- Closes the wiring window of a motor's connector box; it comes off for soldering and service.
- Datum: the box's flat deck, and the front step that rises 4 mm from it. Distances run backward from the step.
- A tower, 12 mm tall, stands 31 mm behind the step, with a 3 mm radius at its foot. The deck is 30 mm wide.
- Window: from 4 to 25 mm, 15 mm wide, 3.5 mm corners, on the deck's middle line.
- Gasket round the window: rubber, 1.5 mm thick in a 1.2 mm rebate, reaching 2.25 mm beyond the window's edge.
- M2.5 threads in the deck: at 3 mm and at 24 mm, 11.5 mm off the middle line on opposite sides. Looking backward from the step, with the deck below, the one at 3 mm is on the left.
- Terminal pins end 7 mm below the deck. Their leads loop above them. They carry 125 V, and the box is earthed.
- A hand may press on it with 300 N.
- Coolant mist and abrasive dust all day. We build 300 a year.

Two screws on a diagonal have to press a gasket evenly, so this lid is a stiff block with a pocket. It is milled from 6061-T6 and painted black. The paint must stay off the seats under the two screw heads and out of the deck's threads, as the screws earth the lid through the box.

It stands 7.5 mm high. The pocket matches the 21 x 15 mm window and is 5.5 mm deep, which gives the leads 12.5 mm above the pins. The long sides stay solid, 7.5 mm wide, and carry the screws. The flat underside bears on the deck and squeezes the gasket by 0.3 mm, or 20%.

The 2 mm roof takes the hand. Taken as a simple strip across the pocket, it sees (300 x 15 / 4) / (21 x 2² / 6) = 80 MPa, which 6061-T6 carries.

At 30.8 mm long, the lid has 0.1 mm of play at each end between step and tower. Its lower rear edge is rounded to 3 mm, as a sharp one would ride up on the radius at the tower's foot. A rib, 6 mm tall, crosses the rear end, and the long upper edges are rounded to 1.5 mm.

CAD program (build123d, mm):

```python
"""Box lid. z = 0 is the deck; x runs backward from the box's front end, 7 mm ahead of the step's face."""

from build123d import *

BOX_W = 30
STEP_L = 7
DECK_R = 3
TOWER_X = 38
LID_H = 7.5
LID_R = 1.5
LID_WALL = 2
LID_PLAY = 0.1
RIB_X, RIB_H = 33.5, 13.5  # across the lid's rear end
SCREW_Y = 11.5
M25_CLEAR = 2.9
LID_SCREWS = [(STEP_L + 3, SCREW_Y), (RIB_X - 2.5, -SCREW_Y)]
ROOM_W = 15
ROOM_R = 3.5
WINDOW_X = (STEP_L + 4, TOWER_X - 6)
UP = (Align.CENTER, Align.CENTER, Align.MIN)


def room_section(x0, x1, margin=0):
    with BuildSketch() as room, Locations(((x0 + x1) / 2, 0)):
        RectangleRounded(x1 - x0 + 2 * margin, ROOM_W + 2 * margin, ROOM_R + margin)
    return room.sketch


LID_X = (STEP_L + LID_PLAY, TOWER_X - LID_PLAY)


def rib_section():
    with BuildSketch() as rib, Locations(((RIB_X + LID_X[1]) / 2, 0)):
        Rectangle(LID_X[1] - RIB_X, BOX_W - 2 * LID_R)
    return rib.sketch


with BuildPart() as lid:
    with Locations((sum(LID_X) / 2, 0)):
        Box(LID_X[1] - LID_X[0], BOX_W, LID_H, align=UP)
    fillet(lid.edges().filter_by(Axis.X).group_by(Axis.Z)[-1], LID_R)
    fillet(lid.edges().filter_by(Axis.Y).group_by(Axis.Z)[0].sort_by(Axis.X)[-1], DECK_R)
    extrude(rib_section().moved(Pos(Z=LID_H)), RIB_H - LID_H)
    extrude(room_section(*WINDOW_X), LID_H - LID_WALL, mode=Mode.SUBTRACT)
    with Locations(*LID_SCREWS):
        Hole(M25_CLEAR / 2)

result = lid.part
```
